- Job: the body of a 10 L laboratory carboy, carried by hand and drained by a tap. 20,000 a year.
- Datum: bench plane and vertical axis.
- Tap fitting: 36 mm flange on a flat face 90 mm from the axis, centred 37 mm up, with a pilot for a 25 mm hole. The tap reaches 80 mm out from that face, 112 mm with its lever open, and 76 mm up from the bench.
- Closure: 83 mm buttress thread (83 root, 88 crests, pitch 8), bore 65 mm. Its thread ends 50 mm below the rim, its 100 mm wide skirt 56 mm below. A soft gasket seals on the rim; the closing torque is limited to 6 N m.
- Limits: 280 mm wide, rim at most 420 mm up, 1.05 kg.
- Loads: 11 kg full; 330 N upward on any one handle.
- Level visible from outside, in litres and US quarts, from 5 to 10.
- Water, buffers, ethanol, bleach; 0 to 60 °C, and -80 °C empty.

The vessel must stay tough at -80 °C and show its level, so it is natural HDPE, extrusion blow moulded with a 3 mm wall. At 249 mm diameter, 10 L stands 228 mm high, well below the neck.

The parting plane runs through neck, flat and both handles. There the mould pinches two walls into solid bars of 18 × 6 mm. Built in over 58 mm, a bar sees about 8.5 MPa at 330 N, roughly a third of yield at room temperature. At 60 °C HDPE yields at about 13 MPa, which still leaves a third in hand. A bar 14 mm deep would see about 14 MPa, and with hot contents would miss the 330 N by nearly a tenth. The extra 4 mm are on the outside, away from the fingers.

The flat lies in a recess with a sloping roof, which leaves room for the tap. The base is arched 2 mm so that its middle stays off the bench.

After blowing, the neck is bored to 65 mm and the rim faced at 383 mm. Chamfers of 0.8 mm leave a 1.4 mm land for the gasket, narrow enough to keep the closing torque down. The thread runs 2 mm past the closure's. The outlet is drilled 25 mm. Both scales are 0.3 mm deep grooves beside the parting line, with long marks at 6 and 10. Without figures neither scale could be read in litres or quarts, so each long mark has its figure above it, 5 mm high and 0.3 mm deep, and each 10 its unit, L or US qt.

The part in CadQuery (millimetres):

```python
"""Vessel."""

from math import degrees, pi, radians, tan
import cadquery as cq

BODY_R = 124.5
WALL = 3
HEEL_FILLET, SHOULDER_FILLET = 35, 42
SHOULDER_Z, SHOULDER_ANGLE = 257, 16
SEAM_Z, SEAM_WIDTH = 226, 2
PUSH_UP, PUSH_UP_W = 2, 110  # the base's middle is raised, as an arch along the mould's pull
COLLAR_R, COLLAR_Z, COLLAR_FILLET, NECK_Z = 53.5, 319, 8, 323
FLAT_Y, LEDGE_Z, LEDGE_ANGLE, RECESS_FILLET = -90, 68, 32, 11
HANDLE_Y, HANDLE_Z, HANDLE_ANGLE, HANDLE_BEND = 112, 310, 15, 18  # centre line
HANDLE_DEPTH, HANDLE_WIDTH, HANDLE_EDGE, HANDLE_BLEND = 18, 2 * WALL, 2.5, 2  # two walls, pinched into one solid bar
DIMPLE_R, DIMPLE_W, DIMPLE_ARC, DIMPLES = 15, 38, 84, ((38.5, 305, 0), (100, 246, 50))
TICK_WIDTH, TICK_DEPTH, TICK_GAP = 1.4, 0.3, 3
FIRST_TICK, TICK_LENGTHS = 5, (13, 33, 13, 13, 13, 33)
DEAD_Z = 12.8  # what the floor, the heel and the recess take from a plain cylinder, as a height
QUART = 946_353  # mm3; the scale over the spigot ends at 2 1/2 US gallons
LITRE = 1_000_000  # the scale under the other handle ends at 10 L
# Figures over the long marks, of straight strokes: a to f run clockwise from the top, and g crosses the middle
FIGURE_H, FIGURE_W, FIGURE_LINE, FIGURE_PITCH, FIGURE_GAP = 5, 3, 0.8, 4, 1
ACROSS = {"a": 1, "g": 0, "d": -1}
UPRIGHT = {"b": (1, 1), "c": (1, -1), "e": (-1, -1), "f": (-1, 1)}
LETTERS = {"0": "abcdef", "1": "bc", "6": "acdefg", "L": "def", "U": "bcdef", "S": "acdfg", "q": "abcfg", "t": "defg", " ": ""}
NECK_D = 83
NECK_THREAD = 88
NECK_BORE = 65
THREAD_Z0, THREAD_Z1, RIM_Z = 331, 356, 383  # the thread runs on 2 mm below the tight cap's
RIM_CHAMFER = 0.8  # inside and outside; the faced land between them bites into the gasket
OUTLET_D = 25
SPIGOT_Z = 37
ON_FLAT = cq.Plane.named("XZ", (0, FLAT_Y, SPIGOT_Z))


def section(*corners):
    """Half section about Z, through corners (r, z) or (r, z, fillet radius)."""
    half = cq.Wire.makePolygon([cq.Vector(corner[0], 0, corner[1]) for corner in corners], close=True)
    for r, z, *radius in corners:
        if radius:
            point = cq.Vector(r, 0, z)
            vertex = min(half.Vertices(), key=lambda v: (v.Center() - point).Length)
            half = half.fillet2D(radius[0], [vertex])
    return cq.Workplane("XZ").newObject([half]).toPending()


def rise(run, angle):
    return run * tan(radians(angle))


def level(volume):
    """The height to which that volume fills the vessel, between the recess and the shoulder."""
    return DEAD_Z + volume / (pi * (BODY_R - WALL) ** 2)


def lettering(text):
    """A line of figures and letters, centred."""
    x, z = (FIGURE_W - FIGURE_LINE) / 2, (FIGURE_H - FIGURE_LINE) / 2
    strokes = [((k - (len(text) - 1) / 2) * FIGURE_PITCH, stroke) for k, letter in enumerate(text) for stroke in LETTERS[letter]]
    across = [(at, ACROSS[stroke] * z) for at, stroke in strokes if stroke in ACROSS]
    upright = [(at + UPRIGHT[stroke][0] * x, UPRIGHT[stroke][1] * z / 2) for at, stroke in strokes if stroke in UPRIGHT]
    return cq.Sketch().push(across).rect(FIGURE_W, FIGURE_LINE).push(upright).rect(FIGURE_LINE, z + FIGURE_LINE).clean()


def vessel_form(inset=0, top=RIM_Z):
    """The blown shape as a solid: its outside, or with an inset the room within."""
    lip = NECK_BORE / 2 + WALL
    outline = section(
        (-inset, 0), (BODY_R, 0, HEEL_FILLET), (BODY_R, SHOULDER_Z, SHOULDER_FILLET),
        (COLLAR_R, SHOULDER_Z + rise(BODY_R - COLLAR_R, SHOULDER_ANGLE), COLLAR_FILLET), (COLLAR_R, COLLAR_Z, COLLAR_FILLET), (NECK_D / 2, NECK_Z, 2),
        (NECK_D / 2, THREAD_Z0 - 4, 2), (NECK_THREAD / 2, THREAD_Z0), (NECK_THREAD / 2, THREAD_Z1), (lip, THREAD_Z1 + 10, 3), (lip, top), (-inset, top))
    if inset:
        outline = outline.offset2D(-inset, "intersection")
    form = outline.revolve(360, (0, 0), (0, 1)).rotate((0, 0, 0), (0, 0, 1), 45)

    # The handles are solid, so they are no part of the room within
    foot, root = SHOULDER_Z - 20, COLLAR_R - 10
    for side in () if inset else (1, -1):
        y = side * HANDLE_Y
        path = cq.Wire.makePolygon([
            cq.Vector(0, y, foot),
            cq.Vector(0, y, HANDLE_Z - rise(HANDLE_Y - root, HANDLE_ANGLE)),
            cq.Vector(0, side * root, HANDLE_Z),
        ]).fillet(HANDLE_BEND)
        bar = cq.Sketch().rect(HANDLE_WIDTH, HANDLE_DEPTH).vertices().fillet(HANDLE_EDGE)
        handle = cq.Workplane("XY", origin=(0, y, foot)).placeSketch(bar).sweep(path)
        at_shoulder = cq.selectors.BoxSelector(
            (-HANDLE_WIDTH, y - HANDLE_DEPTH, foot),
            (HANDLE_WIDTH, y + HANDLE_DEPTH, SHOULDER_Z + HANDLE_DEPTH), boundingbox=True)
        at_collar = cq.selectors.BoxSelector(
            (-HANDLE_WIDTH, side * root, HANDLE_Z - HANDLE_DEPTH),
            (HANDLE_WIDTH, side * (COLLAR_R + HANDLE_EDGE), HANDLE_Z + HANDLE_DEPTH), boundingbox=True)
        form = form.union(handle).edges(at_shoulder + at_collar).fillet(HANDLE_BLEND)

    # The recess that takes the spigot, and the arch under the base
    reach, corner = BODY_R + 5, (FLAT_Y + inset, LEDGE_Z + rise(inset, 45 - LEDGE_ANGLE / 2))
    recess = (
        cq.Workplane("YZ", origin=(-reach, 0, 0))
        .polyline([(corner[0], -1), corner, (-reach, corner[1] + rise(reach + corner[0], LEDGE_ANGLE)), (-reach, -1)])
        .close()
        .extrude(2 * reach)
        .edges(cq.selectors.NearestToPointSelector((0, *corner)))
        .fillet(RECESS_FILLET + inset)
    )
    # The recess's outline is rounded, but not the lines where its own faces run into each other
    form = (
        form.cut(recess)
        .edges(cq.selectors.BoxSelector((-reach, -reach, -1), (reach, corner[0] + 1, 2 * LEDGE_Z), boundingbox=True))
        .filter(lambda e: e.BoundingBox().zlen > 1 or e.Center().z < SPIGOT_Z)
        .fillet(RECESS_FILLET - inset)
    )
    arch = PUSH_UP_W**2 / (8 * PUSH_UP)
    form = form.cut(
        cq.Workplane("YZ", origin=(-reach, 0, PUSH_UP - arch)).circle(arch + inset).extrude(2 * reach))

    # Shallow vees: the seam round the shoulder, and the ticks beside the parting line
    vees = [(SEAM_Z, SEAM_WIDTH, 360, -90)]
    for measure, side in ((QUART, -90), (LITRE, 90)):
        vees += [(level(k * measure), TICK_WIDTH, degrees(length / BODY_R), side) for k, length in enumerate(TICK_LENGTHS, FIRST_TICK)]
    r = BODY_R - inset
    for z, width, arc, side in vees:
        vee = section((r - TICK_DEPTH, z), (r + TICK_DEPTH, z - width - inset), (r + TICK_DEPTH, z + width + inset))
        form = form.cut(
            vee.revolve(arc, (0, 0), (0, 1))
            .rotate((0, 0, 0), (0, 0, 1), side - degrees(TICK_GAP / BODY_R) - arc))
    return form


dimple = (
    section((0, -DIMPLE_W / 2), (DIMPLE_R, 0, 0.5), (0, DIMPLE_W / 2))
    .revolve(DIMPLE_ARC, (0, 0), (0, 1))
    .rotate((0, 0, 0), (0, 0, 1), -DIMPLE_ARC / 2)
)

vessel = vessel_form().cut(vessel_form(WALL, RIM_Z + 2 * WALL))
for y, z, slope in DIMPLES:
    place = cq.Location(cq.Plane.named("YZ", (0, y, z))) * cq.Location((0, 0, 0), (0, 0, 1), slope)
    pinch = cq.Workplane(obj=dimple.val().moved(place))
    vessel = vessel.cut(pinch).cut(pinch.rotate((0, 0, 0), (0, 0, 1), 180))
vessel = vessel.edges(">Z").chamfer(RIM_CHAMFER)
vessel = vessel.cut(cq.Workplane(ON_FLAT).circle(OUTLET_D / 2).extrude(-2 * WALL))

# The figures are as deep as the ticks, also where the 10 L stands on the shoulder's curve
core_r = BODY_R - TICK_DEPTH
core = section(
    (0, 0), (core_r, 0), (core_r, SHOULDER_Z, SHOULDER_FILLET), (0, SHOULDER_Z + rise(core_r, SHOULDER_ANGLE))
).revolve(360, (0, 0), (0, 1))
for measure, side, unit in ((QUART, -90, "US qt"), (LITRE, 90, "L")):
    for k, text in ((6, "6"), (10, f"10 {unit}")):
        middle = TICK_GAP + TICK_LENGTHS[k - FIRST_TICK] / 2
        figure_z = level(k * measure) + TICK_WIDTH / 2 + FIGURE_GAP + FIGURE_H / 2
        figure = (
            cq.Workplane("XZ", origin=(0, WALL - BODY_R, figure_z))
            .placeSketch(lettering(text))
            .extrude(2 * WALL)
            .cut(core)
            .rotate((0, 0, 0), (0, 0, 1), side + 90 - degrees(middle / BODY_R))
        )
        vessel = vessel.cut(figure)

result = vessel
```
